Background: the rear axle of a kit-built toy car must not wander sideways. A pulley stops it on the right; something has to stop it on the left.

- The axle is a plastic cross, 7.7 mm over the tips with ribs 2.2 mm thick. It turns, and this part turns with it.
- The frame's inner face is the datum. The part runs against it with 0.5 mm of play. The pulley begins 38 mm further in.
- The frame has a hole of 8 mm with a mouth of 8.7 mm, which the part must not enter.
- It goes on after both ends of the axle are covered by the frames, by hand, and comes off again.
- Side load: 2.5 N, with the car lying on a wheel. Wheels are fitted with the axle held by hand.
- 20,000 a year.

Since the axle's ends are already covered, a ring cannot be threaded on. The part has to go on from the side, so it is a C-shaped clip. It must spring open and close again many times, and acetal does that.

Outside it is 12 mm across, well over the 8.7 mm mouth. It is 6.5 mm long, which gives a grip and something for fingers to hold.

One rib of the axle enters a slot at the back and keys the clip. The two ribs beside it snap through a throat of 7.2 mm. Flared jaws lead them in. Inside, the clip is 0.09 mm tight over those two tips and on the keyed rib's flanks near its root, so that friction holds it along the axle. How much is to be tested. The inner 2 mm of the slot clear the rib.

The hooks' tips stand 0.4 mm clear of the ribs once home, and their slopes 0.25 mm. Without that room the jaws could not close fully behind them, and the child would feel no click.

The clip must also pull off by hand. Behind a throat of 6.6 mm, hooks with inner faces square to the pull would reach 0.39 mm over the flat flank of each rib, so that a pull would lock them instead of spreading the jaws. So the throat is 7.2 mm and the hooks' inner faces slope at 30° to the pull, so that a pull opens the jaws. The hooks of a free clip reach 0.25 mm below the ribs' crests on each side.

The throat must not be wider: the keyed rib is 0.045 mm tight on each flank, 3.0 to 3.9 mm from the middle of the clip's back, and so spreads the hooks, 6.5 mm from there, by 0.08 to 0.10 mm. That leaves a catch of 0.15 to 0.17 mm on each side. A slot tight to its full depth could bear only 1.3 mm from the middle of the back. That would leave a catch of 0.03 mm and press on each flank with up to 150 N, which at a friction of 0.25 takes 2 × 150 N × 0.25 = 75 N to pull. The shorter grip presses with at least 17 N and still holds 2 × 17 N × 0.25 = 8 N along the axle when new, against the side load of 2.5 N.

By a rough sum the hooks let go at about 23 N. The clip's back is 1.95 mm thick and bends over some 1.9 mm for each jaw; with 2,700 N/mm² for acetal, that makes 135 N per mm at the hook. The hardest point is 0.22 mm open, where the rib's round tip slopes at 7°: 2 × 30 N × 0.39 = 23 N, friction included. Fingers draw the kit's pegs with about 35 N. Click and pull are to be tested.

The part in CadQuery (millimetres):

```python
"""Axle lock. A C-clip that is keyed on one rib, springs over the two beside it and squeezes all three.

Z runs along the axle toward the frame: z = 0 is the clip's far end, and the frame's inner face lies at z = 7. The jaws open toward +X."""

from math import radians, tan
import cadquery as cq

ROUND_DRAFT = 0.8
LOCK_TIGHT = 0.09
AXLE_D, AXLE_RIB = 7.7, 2.2
LOCK_D, LOCK_L, LOCK_GAP = 12, 6.5, 7.2
LOCK_CLICK = 0.4  # room between the ribs and the hooks' tips, which swing back 0.14 as the jaws open
LOCK_SLOPE = 30  # degrees between the pull and the hooks' inner faces, so that a pull opens the jaws
LOCK_RELIEF = 2  # the slot's inner length that clears the keyed rib, which would spread the jaws too far there

wall, tip = (AXLE_D - LOCK_TIGHT) / 2, AXLE_RIB / 2 + LOCK_CLICK
ramp = (wall - LOCK_GAP / 2) / tan(radians(LOCK_SLOPE))
slot_end = -(AXLE_D + LOCK_CLICK) / 2

# upper half of the opening, from the keyed slot's end to the mouth
half = [
    (slot_end, (AXLE_RIB + LOCK_TIGHT) / 2),
    (slot_end + LOCK_RELIEF, (AXLE_RIB + LOCK_TIGHT) / 2),
    (slot_end + LOCK_RELIEF, (AXLE_RIB - LOCK_TIGHT) / 2),
    (-AXLE_RIB / 2, (AXLE_RIB - LOCK_TIGHT) / 2),
    (-AXLE_RIB / 2, wall),
    (tip - ramp, wall),
    (tip, LOCK_GAP / 2),
    (AXLE_D / 3, LOCK_GAP / 2),
    (LOCK_D / 2, LOCK_D / 2.4),
    (LOCK_D, LOCK_D / 2.4),
]
opening = (
    cq.Workplane("XY")
    .polyline(half + [(x, -y) for x, y in reversed(half)])
    .close()
    .extrude(LOCK_L)
)

result = (
    cq.Workplane("XY")
    .circle(LOCK_D / 2)
    .extrude(LOCK_L, taper=ROUND_DRAFT)
    .cut(opening)
)
```
